Two upright steel channels carry the column and head of a service robot. Each stands on a 2 mm steel deck and is welded to it. When somebody leans on the head, a channel brings up to 8 N m of fore-and-aft bending into the deck, which is too thin to hold it steady. Design the piece that stiffens this foot.

Measured from the channel's centreline:
- The outer face of its web is flat for 15 mm ahead and behind, and free from the deck upward.
- Under the deck run two cross ribs, each 2 mm thick. One lies 61 to 63 mm ahead, the other 19 to 21 mm behind.

The frame is welded first and zinc plated afterwards. We build 1,000 robots a year with two channels each, so 2,000 pieces.

The deck is stiff only where a rib runs beneath it, so the foot has to reach both ribs. A flat 2 mm plate of S355, cut by laser, stands on edge on the deck against the channel's web and is welded to both.

It runs from 67 mm ahead to 25 mm behind, 4 mm past either rib. The bending then enters the ribs as a couple: 8 N m over their 82 mm spacing is about 98 N, up at one and down at the other.

Against the channel it is 48 mm high and 28 mm wide at the top, which keeps the weld on the flat of the web. From there both edges slope down to toes 5 mm high, since the bending fades toward the ribs. The upper corners are rounded to 3 mm.

It has no bend and no hole. The same piece, put on the other face, fits the other channel.

CAD program (OpenSCAD, mm):

```openscad
// Gusset. It stands on z = 0, the deck's top, against the web of a channel (here: spine), and reaches past both ribs under the deck.
//
// The channel's centreline is at y = 29, and ahead is -y.

$fn = 96;

SHEET = 2;
UPPER_RIB_YS = [-32, 50];
GUSSET_H = 48;  // a gusset stands each spine on both upper ribs
GUSSET_TOE = 5;
SPINE_Y = [10, 48];
SPINE_NOTCH = 28;
SPINE_MID = (SPINE_Y[0] + SPINE_Y[1]) / 2;
FILLET = 3;

front = UPPER_RIB_YS[0] - 3 * SHEET;
back = UPPER_RIB_YS[1] + 2 * SHEET;
half = SPINE_NOTCH / 2;

module side() {
    hull() {
        offset(r = FILLET) offset(delta = -FILLET)
            polygon([
                [front, 0], [back, 0], [back, GUSSET_TOE],
                [SPINE_MID + half, GUSSET_H], [SPINE_MID - half, GUSSET_H],
                [front, GUSSET_TOE]
            ]);
        // the corners on the deck stay sharp
        translate([front, 0]) square([back - front, FILLET]);
    }
}

rotate([90, 0, 90]) linear_extrude(height = SHEET) side();
```
